Two upright walls carry the drive unit of a three-wheeled warehouse truck. Each meets a bulkhead at its front end and a floor at its foot, and a removable plate lies on top. Measure x from the bulkhead's rear face, y from the centre line and z from the top of the rear floor.

- The plate's underside is at z = 288 and its rear edge at x = 392.
- The plate is 25 thick, with 13.5 mm holes over each wall at x = 42, 198 and 354, y = 202.5.
- Inside, a steering pinion reaches out to y = 178. Outside, ballast starts at y = 221.
- The wheel pushes up with 13 kN, shared by both walls. Braking with the wheel turned sideways adds 5 kN across the truck.
- The drive unit must lift out upward for service.
- Quantity: 400 a year.

A plain rectangle of S355, 392 × 288, reaches from the bulkhead to the plate's rear edge. The drive unit hangs under the plate, so the upward load lifts the plate and pulls on its screws, with 6.5 kN at each wall. The sideways force acts at the ground, 383 mm below the plate, and tilts it, which adds 5 kN × 383 / 405 = 4.7 kN at one wall. Its three screws then carry 11.2 / 3 = 3.7 kN each. That is no difficulty for an M12 of class 8.8, which is tightened to about 40 kN, nor for the wall, whose 392 × 25 section sees just over 1 MPa. The sideways force bends the wall about its foot with 5 kN × 288 / 2 = 720 N m, which gives 18 MPa at 25 mm thickness.

The screws settle that thickness. The plate has to come off upward, so its M12 screws go straight down into the wall's top edge. In 25 mm they leave 6.5 mm of steel on either side of the thread. Centred on y = 202.5, the wall clears the pinion by 12 mm and the ballast by 6.

The blank is laser-cut, drilled and tapped in the edge, and welded in. The threads are 24 deep, and an M12 × 45 screw uses 20 of them.

CAD program (build123d, mm):

```python
"""Drive wall. x = 978 is the bulkhead's rear face, z = 95 the top of the rear floor, and y = 0 the middle of the wall's thickness."""

import math
from build123d import *

UP = (0, 0, 1)
PITCH = {3: 0.5, 4: 0.7, 5: 0.8, 6: 1, 8: 1.25, 10: 1.5, 12: 1.75, 16: 2, 20: 2.5}
PLATE = 10
SLAB = 25
DOOR_X1 = 968
REAR_BAY_X = DOOR_X1 + PLATE
SKIRT_Z0 = 80
REAR_FLOOR_T = 15
REAR_FLOOR_Z = SKIRT_Z0 + REAR_FLOOR_T
GEAR_Z = 315
GEAR_W = 30
SLEW = (160, 220, 290, 38)
DRIVE_PLATE_Z = GEAR_Z + GEAR_W + SLEW[3]
DRIVE_PLATE_X = (982, 1370)
DRIVE_SCREW_XS = (1020, 1176, 1332)


def outline(*corners, mode=Mode.ADD):
    """A closed outline in the open sketch; a third number rounds that corner."""
    points, edges, stops = [Vector(c[0], c[1]) for c in corners], [], []
    for k, corner in enumerate(corners):
        here, r = points[k], corner[2] if len(corner) > 2 else 0
        a, b = (points[k - 1] - here).normalized(), (points[(k + 1) % len(points)] - here).normalized()
        half = math.radians(a.get_angle(b)) / 2
        reach = r / math.tan(half) if r else 0
        stops.append((here + a * reach, here + b * reach, here + (a + b).normalized() * (r / math.sin(half) - r) if r else None))
    for k, (start, end, crown) in enumerate(stops):
        if (start - stops[k - 1][1]).length > 1e-6:
            edges.append(Edge.make_line(stops[k - 1][1], start))
        if crown is not None:
            edges.append(Edge.make_three_point_arc(start, crown, end))
    add(Face(Wire(edges)), mode=mode)


def spot(point, way, x=None):
    return Plane(point, x_dir=x, z_dir=way).location


def spots(points, way):
    return [spot(p, way) for p in points]


def bosses(points, way, d, height, mode=Mode.ADD):
    with Locations(*spots(points, way)):
        Cylinder(d / 2, height, align=(Align.CENTER, Align.CENTER, Align.MIN), mode=mode)


def holes(points, way, d, depth):
    """Holes into a face that looks along way."""
    bosses(points, -Vector(way), d, depth, Mode.SUBTRACT)


def blind_taps(points, way, d, depth):
    holes(points, way, d, depth)
    holes(points, way, round(d - PITCH[d] + 0.01, 1), depth + 3 * PITCH[d])


with BuildPart() as part:
    with BuildSketch(Plane.XZ):
        outline((REAR_BAY_X, REAR_FLOOR_Z), (DRIVE_PLATE_X[1], REAR_FLOOR_Z), (DRIVE_PLATE_X[1], DRIVE_PLATE_Z), (REAR_BAY_X, DRIVE_PLATE_Z))
    extrude(amount=SLAB / 2, both=True)
    blind_taps([(x, 0, DRIVE_PLATE_Z) for x in DRIVE_SCREW_XS], UP, 12, 24)

result = part.part
```
